Each finger of a prosthetic hand turns 90° on one of these blocks, and 2,000 are needed a year. With the knuckle's axis as datum, the frame's seat is 13 mm behind, with an M2.5 screw 7.1 mm up and a 2 mm dowel 2.8 mm up and 3.6 mm to the side away from the drive; a 6.2 mm wide crank turns inside, the finger's cheeks pass outside 12 mm apart, a coupling link hangs on a 2.5 mm pin 7 mm behind and 7.5 mm below, on the dowel's side, and the drive's 7.44 mm nut, 1 mm beside and 1.5 mm below the axis, runs 1.7 mm past the seat when the finger is open. The nut's foot, 4.2 mm wide and reaching 9.2 mm below the axis, runs in with it, and the link by which it pulls the crank passes through there too. The shut finger's 3 mm cross pin arrives 2.2 mm ahead and 7.2 mm below, and must stop there while the fist is pushed with 220 N, 3 mm below the axis; the drive stalls at 190 N, but a load on the fingertip can raise the pull in its link to 750 N, where a shear pin gives way.

The block is a fork: two cheeks of 2.5 mm, 6.6 mm apart, with the crank between them and the finger outside. It is milled from 6061 aluminium, from both sides, the front and the back.

Each cheek has a 4.5 mm bore for a flanged plain bush, sunk 0.4 mm, so that only the flange touches the finger. The drive's link pulls 1 mm off the middle, so at 750 N the nearer bush carries about 460 N.

Under the axis both cheeks have a hollow of 1.7 mm radius, in which the 3 mm pin lands at 90°. The push puts 220 × 3 / 7.5 = 88 N on it, metal to metal, and none on the drive.

The rear wall is 3.7 mm thick, which gives the M2.5 screw its thread. A pocket in it, 7.8 mm wide and 2.2 mm deep, lets the nut run in to a firm end. The outer hood is rounded by 4 mm, since it is what the wearer touches.

CAD program (CadQuery, mm):

```python
"""Knuckle block."""

import math
import cadquery as cq

X = cq.Vector(1, 0, 0)
Y = cq.Vector(0, 1, 0)
FINGER_RANGE = 90
LINK_ROOT = (-7, -7.5)
CRANK_DOWEL = (7.2, 2.2)
PIN_D = 3
LINK_PIN_D = 2.5
RUN = 0.03
LEAD_IN = 0.3
KNUCKLE_HALF, FORK_HALF = 5.8, 3.3
KNUCKLE_BACK, KNUCKLE_FRONT, KNUCKLE_TOP, HOOD_EDGE = -13, 2.5, 13, 4
HOOD_CROWN = (-7.5, 5, 8)
HOOD_TAIL = (-20, 4, 0)
FORK_BACK, FORK_ROOF, LINK_WAY_ROOF = -9.3, 10, -2
KNUCKLE_SCREW, KNUCKLE_DOWEL = (0, 7.1), (-3.6, 2.8)  # y, z
KNUCKLE_BUSH = (4.5, 2.7)
BUSH_RECESS = (7.8, 0.4)
FIST_SEAT, FIST_LOBE = 1.7, (1, 225)  # the crank's pin lands in this hollow when the fist is shut; radius and direction of the lobe under it
DRIVE_Y = 1
DRIVE_Z = -1.5
NUT_POCKET = (7.8, 2.2)  # in the knuckle block: the nut finds its datum on the floor, 0.5 past the open finger


def unit(angle):
    return complex(math.cos(angle), math.sin(angle))


def phase(point):
    return math.atan2(point.imag, point.real)


def polar(radius, degrees):
    return radius * unit(math.radians(degrees))


def xy(point):
    return point.real, point.imag


def belt(sketch, circles):
    """Draws a belt laid anticlockwise round circles (x, y, r); r < 0 is hollow, r = 0 a corner."""
    centres, runs = [complex(x, y) for x, y, _ in circles], []
    for k, (a, b) in enumerate(zip(centres, centres[1:] + centres[:1])):
        lean = math.acos((circles[k][2] - circles[(k + 1) % len(circles)][2]) / abs(b - a))
        runs.append(unit(phase(b - a) - lean))
    sketch = sketch.moveTo(*xy(centres[0] + circles[0][2] * runs[-1]))
    for k, (c, (_, _, r)) in enumerate(zip(centres, circles)):
        n, way = (k + 1) % len(circles), math.copysign(1, r)
        turn = (way * phase(runs[k] / runs[k - 1])) % math.tau
        if r and turn > 1e-6:
            sketch = sketch.threePointArc(xy(c + r * runs[k - 1] * unit(way * turn / 2)), xy(c + r * runs[k]))
        sketch = sketch.lineTo(*xy(centres[n] + circles[n][2] * runs[k]))
    return sketch.close()


def across(circles, half):
    """Extrudes a side profile (x, z) from y = -half to half."""
    return belt(cq.Workplane("XZ", origin=(0, half, 0)), circles).extrude(2 * half)


def lengthwise(x0, x1, roof, radius):
    """A slot as wide as the fork, open below, from x0 to x1."""
    return (
        cq.Workplane("XY")
        .box(x1 - x0, 2 * FORK_HALF, roof + 20, centered=(False, True, False))
        .edges("|X")
        .fillet(radius)
        .translate((x0, 0, -20))
    )


def hole(at, along, d, depth, **more):
    """A drilled hole; more: tap, tap_depth, ream, ream_depth, countersink, flat."""
    return dict(at=at, along=along, d=d, depth=depth, **more)


def tapped(at, along, size, length):
    pitch = {1.6: 0.35, 2: 0.4, 2.5: 0.45, 3: 0.5, 6: 1}[size]
    return hole(at, along, round(size - pitch, 2), round(length + 2 * pitch, 2), tap=size, tap_depth=length)


def reamed(at, along, d, length):
    return hole(at, along, round(d - 0.2, 1), length + 0.6, ream=d, ream_depth=length)


def led(h, lead=LEAD_IN):
    """A hole with a lead-in at its mouth."""
    return dict(h, countersink=round(h.get("tap", h.get("ream", h["d"])) + 2 * lead, 1))


def mouth(at, along, d, lead=LEAD_IN):
    """The lead-in alone, on a hole that is made from its other end or on another machine."""
    return led(hole(at, along, round(d - 0.1, 1), lead + 0.1), lead + 0.05)


def drill(body, holes):
    for h in holes:
        r, sized = h["d"] / 2, h.get("tap", h.get("ream", 0)) / 2
        length = h.get("tap_depth", h.get("ream_depth", h["depth"]))
        steps = [(-0.5, sized), (length, sized), (length, r)] if sized else [(-0.5, r)]
        if "countersink" in h:
            steps = [(-0.5, h["countersink"] / 2), (0, h["countersink"] / 2), (h["countersink"] / 2 - steps[0][1], steps[0][1]), *steps[1:]]
        steps += [(h["depth"], r), (h["depth"] + (0 if h.get("flat") else 0.6 * r), 0)]
        place = cq.Plane(origin=h["at"], xDir=h["along"], normal=(0, 0, 1))
        cutter = cq.Workplane(place).polyline([(-0.5, 0), *dict.fromkeys(steps)]).close().revolve(360, (0, 0), (1, 0))
        body = body.cut(cutter)
    return body


BUSH_SEAT = KNUCKLE_HALF - BUSH_RECESS[1]
KNUCKLE_SIDE_HOLES = [
    hole((0, -KNUCKLE_HALF, 0), Y, *BUSH_RECESS, flat=True),
    led(reamed((0, -BUSH_SEAT, 0), Y, KNUCKLE_BUSH[0], 2 * KNUCKLE_HALF + 0.2)),
    led(reamed((LINK_ROOT[0], -KNUCKLE_HALF, LINK_ROOT[1]), Y, LINK_PIN_D + RUN, KNUCKLE_HALF - FORK_HALF + 0.5)),
]
KNUCKLE_FAR_HOLES = [hole((0, KNUCKLE_HALF, 0), -Y, *BUSH_RECESS, flat=True), mouth((0, BUSH_SEAT, 0), -Y, KNUCKLE_BUSH[0])]
KNUCKLE_SEAT_HOLES = [
    hole((KNUCKLE_BACK, DRIVE_Y, DRIVE_Z), X, *NUT_POCKET, flat=True),
    tapped((KNUCKLE_BACK, *KNUCKLE_SCREW), X, 2.5, FORK_BACK - KNUCKLE_BACK + 1),
    led(hole((KNUCKLE_BACK, *KNUCKLE_DOWEL), X, 2.05, 2.6, flat=True)),
]
KNUCKLE_HOLES = KNUCKLE_SIDE_HOLES + KNUCKLE_FAR_HOLES + KNUCKLE_SEAT_HOLES
FIST_PIN = complex(*CRANK_DOWEL) * polar(1, -FINGER_RANGE)
FIST_HOLLOW = FIST_PIN * (1 + 1j * (FIST_SEAT - PIN_D / 2) / abs(FIST_PIN))
KNUCKLE_SIDE = [(-9.2, -7.5, 3.8), (*LINK_ROOT, 3.8), (*xy(FIST_HOLLOW + polar(FIST_SEAT + FIST_LOBE[0] + 0.05, FIST_LOBE[1])), FIST_LOBE[0]), (*xy(FIST_HOLLOW), -FIST_SEAT), (0, 0, 4.8),
                (KNUCKLE_FRONT + 2.2, 5.4, -2.2), (KNUCKLE_FRONT, KNUCKLE_TOP, 0), (KNUCKLE_BACK, KNUCKLE_TOP, 0)]
HOOD = [(HOOD_TAIL[0], -20, 0), (12, -20, 0), (12, KNUCKLE_TOP, 0), HOOD_CROWN, HOOD_TAIL]

part = (
    across(HOOD, KNUCKLE_HALF)
    .edges()
    .filter(lambda e: abs(e.Center().y) > KNUCKLE_HALF - 0.01 and e.Center().z > HOOD_TAIL[1])
    .fillet(HOOD_EDGE)
)
part = part.intersect(across([(x, z + (z == KNUCKLE_TOP), r) for x, z, r in KNUCKLE_SIDE], 9))
part = part.cut(lengthwise(FORK_BACK, 9, FORK_ROOF, 1.5))
part = part.cut(lengthwise(KNUCKLE_BACK, FORK_BACK, LINK_WAY_ROOF, 1.5))

result = drill(part, KNUCKLE_HOLES)
```
